Batteries and fuses of a greenhouse robot are reached through an opening in each side of its cover. This part closes that opening.
1. The opening is 670 x 126 mm with 10 mm corners, in a flat upright steel wall. Measure from its centre.
2. Six M5 nuts are set in the wall, at 0 and 347 mm either way along it, 75 mm above and below.
3. Handle flanges begin 371 mm from the centre on both sides; the wall's top edge is 92.5 mm up.
4. It keeps out drips and hands. It carries no load beyond a knock or a knee.
5. It comes off often, by one person with one key, and must go back without fiddling.
6. Air is damp enough to condense. We need 100 a year.

Nothing here asks for more than a flat plate, so it is one: laser-cut DC01, 1.5 mm thick, powder coated against the damp.

It measures 718 x 174 mm, which laps the wall by 24 mm all round. The nuts lie in the middle of that lap, 12 mm from the opening, so each screw pulls metal onto metal. The plate stays 12 mm clear of the handle flanges and 5.5 mm below the wall's top edge.

The six holes are 6.5 mm for M5 screws. That gives 0.75 mm of play in every direction, enough to start all six by hand on a coated wall. Corners have a 10 mm radius and the long edges a 0.3 mm chamfer, since the plate is handled at every battery change. There is no gasket: the lap sheds drips, but it would not stop a jet.

The part in FreeCAD (millimetres):

```python
"""Hatch. The origin is on the wall's outer face, 94 mm above the opening's centre; y points up and z out of the wall."""

import FreeCAD as App
import Part
from FreeCAD import Vector

SHEET = 1.5
HATCH_WAY, HATCH_LAP, HATCH_Z = (670, 126), 24, -94  # one in each side, for battery, fuses and plugs
EDGE_BREAK, LONG_EDGE = 0.3, 21  # the long cut edges of panels are brushed before coating
BOTH = (-1, 1)


def slab(w, l, z0, z1, at=(0, 0), r=0):
    box = Part.makeBox(w, l, z1 - z0, Vector(at[0] - w / 2, at[1] - l / 2, z0))
    if r:
        return box.makeFillet(r, [e for e in box.Edges if e.BoundBox.ZLength > (z1 - z0) / 2])
    return box


def break_edges(sheet, size):
    """Chamfers the long cut edges on both faces; with a size of 0 the piece stays as it leaves laser and brake."""
    if size:
        return sheet.makeChamfer(size, [e for e in sheet.Edges if e.Length > LONG_EDGE and not e.isClosed()])
    return sheet


HATCH_SCREWS = [(i * (HATCH_WAY[0] + HATCH_LAP) / 2, HATCH_Z + j * (HATCH_WAY[1] + HATCH_LAP) / 2) for j in BOTH for i in (-1, 0, 1)]


def make_hatch(edge_break=EDGE_BREAK):
    w, l = [side + 2 * HATCH_LAP for side in HATCH_WAY]
    hatch = slab(w, l, 0, SHEET, (0, HATCH_Z), 10)
    hatch = hatch.cut([Part.makeCylinder(6.5 / 2, SHEET + 2, Vector(x, y, -1)) for x, y in HATCH_SCREWS])
    return break_edges(hatch, edge_break)


result = make_hatch()
Part.show(result)
```
